Cover a robot's motor controller and hold its circuit board down. The origin is the case's centre, at the underside of its base.

- The base is 3 mm thick, with a locating ridge 61.8 × 71.8 mm outside.
- The board's top is at z = 7.1. Four 2.2 mm tapping screws come up through base and board at x = ±27.5, y = −14 and 32, to z = 15.2.
- Power sockets, 8.4 mm high on the board, pass out at the −y side: four side by side, 31.6 mm in all, centred at x = −10.7, and two, 15.8 mm in all, at x = 18.6.
- Two upright encoder sockets, 4.6 × 12 mm, stand at x = −18.6 and −2.8, y = −12, up to z = 20.1.
- A USB plug, 11 × 7 mm, enters at the +y side, at x = −17, z = 9.1.

It is used in classrooms, 20 a year.

Twenty a year would not repay a mould, so the lid is printed from PA12 powder, top down. Windows and notches then need no tooling.

It is a 66 × 76 mm cap with 1.8 mm walls, which leaves 0.3 mm around the base's ridge. The top is at 21 mm, so the encoder sockets end just below its surface.

Four 5.5 mm bosses reach down from the ceiling to the board. The rim stops 0.3 mm above the base plate, so the screws clamp the board between the bosses and the base, not the rim. The pilot holes are 1.76 mm, 80 % of the screw, and run 1.5 mm past its tip. Each screw reaches 8.1 mm into its boss.

Every opening has 0.5 mm of clearance at each side. The power sockets get two notches, open at the bottom so that the lid drops over soldered parts, with a 4.6 mm rib between them. The USB notch is sized for the plug's body, not just the socket.

The part in FreeCAD (millimetres):

```python
"""Motor controller lid."""

import FreeCAD as App
import Part
from FreeCAD import Vector

CASE_SCREW_D = 2.2
CASE_SCREW = 13
EDGE = 0.5  # clearance at each side of an opening
CASE_FLOOR, CASE_WALL, CASE_TOP, CASE_R, CASE_GAP = 3, 1.8, 21, 4, 0.3
BOARD_Z = 5.5
BOARD_T = 1.6
BOARD_TOP = BOARD_Z + BOARD_T
CASE_SCREW_SEAT = 2.2
CONTROLLER_LID = (66, 76)
CONTROLLER_SCREWS = [(x, y) for x in (-27.5, 27.5) for y in (-14, 32)]
POLE = (7.9, 8.4, 24.6)
MINI_SOCKET = (7.7, 4, 9.2)
MINI_PLUG = (11, 7, 13)
ENCODER_SOCKET = (4.6, 12, 13)
MOTOR_POLES_X, SUPPLY_POLES_X = (-18.6, -2.8), 18.6
ENCODERS_Y = -12
MINI_AT = (-17, 36.6)


def centred_box(x, y, z, w, h, height):
    """A box centred on x, y that stands on z."""
    return Part.makeBox(w, h, height, Vector(x - w / 2, y - h / 2, z))


def rounded_box(w, h, height, radius, z):
    """A box centred on the origin that stands on z, with rounded upright edges."""
    box = centred_box(0, 0, z, w, h, height)
    upright = [e for e in box.Edges if abs(e.Vertexes[0].Z - e.Vertexes[1].Z) > 0.001]
    return box.makeFillet(radius, upright)


def module_lid(size, screws, windows, notches):
    """A cap whose bosses hold the board down. windows: (x, y, along x, along y) in the top; notches: the same and a height, in the walls."""
    rim_z, ceiling = CASE_FLOOR + CASE_GAP, CASE_TOP - CASE_WALL
    piece = rounded_box(size[0], size[1], CASE_TOP - rim_z, CASE_R, rim_z)
    piece = piece.makeFillet(2.5, [e for e in piece.Edges if e.CenterOfMass.z > CASE_TOP - 0.001])
    piece = piece.cut(rounded_box(size[0] - 2 * CASE_WALL, size[1] - 2 * CASE_WALL, ceiling, CASE_R - CASE_WALL, 0))

    bosses = [Part.makeCylinder(2.75, ceiling - BOARD_TOP, Vector(x, y, BOARD_TOP)) for x, y in screws]
    piece = piece.multiFuse(bosses).removeSplitter()

    cuts = [
        Part.makeCylinder(0.8 * CASE_SCREW_D / 2, CASE_SCREW_SEAT + CASE_SCREW + 1.5 - BOARD_TOP, Vector(x, y, BOARD_TOP))
        for x, y in screws
    ]
    for x, y, w, h in windows:
        cuts.append(centred_box(x, y, ceiling, w + 2 * EDGE, h + 2 * EDGE, CASE_WALL))
    for x, y, w, h, top in notches:
        cuts.append(centred_box(x, y, 0, w + 2 * EDGE, h + 2 * EDGE, top + EDGE))
    return piece.cut(cuts).removeSplitter()


POLE_TOP = BOARD_TOP + POLE[1]
MINI_Z = BOARD_TOP + MINI_SOCKET[1] / 2
SUPPLY_NOTCH = (SUPPLY_POLES_X, -CONTROLLER_LID[1] / 2, 2 * POLE[0], 2 * CASE_WALL, POLE_TOP)
MINI_NOTCH = (MINI_AT[0], CONTROLLER_LID[1] / 2, MINI_PLUG[0], 2 * CASE_WALL, MINI_Z + MINI_PLUG[1] / 2)

motors = (sum(MOTOR_POLES_X) / 2, -CONTROLLER_LID[1] / 2, 4 * POLE[0], 2 * CASE_WALL, POLE_TOP)
encoders = [(x, ENCODERS_Y, *ENCODER_SOCKET[:2]) for x in MOTOR_POLES_X]

result = module_lid(CONTROLLER_LID, CONTROLLER_SCREWS, encoders, [motors, SUPPLY_NOTCH, MINI_NOTCH])
Part.show(result)
```
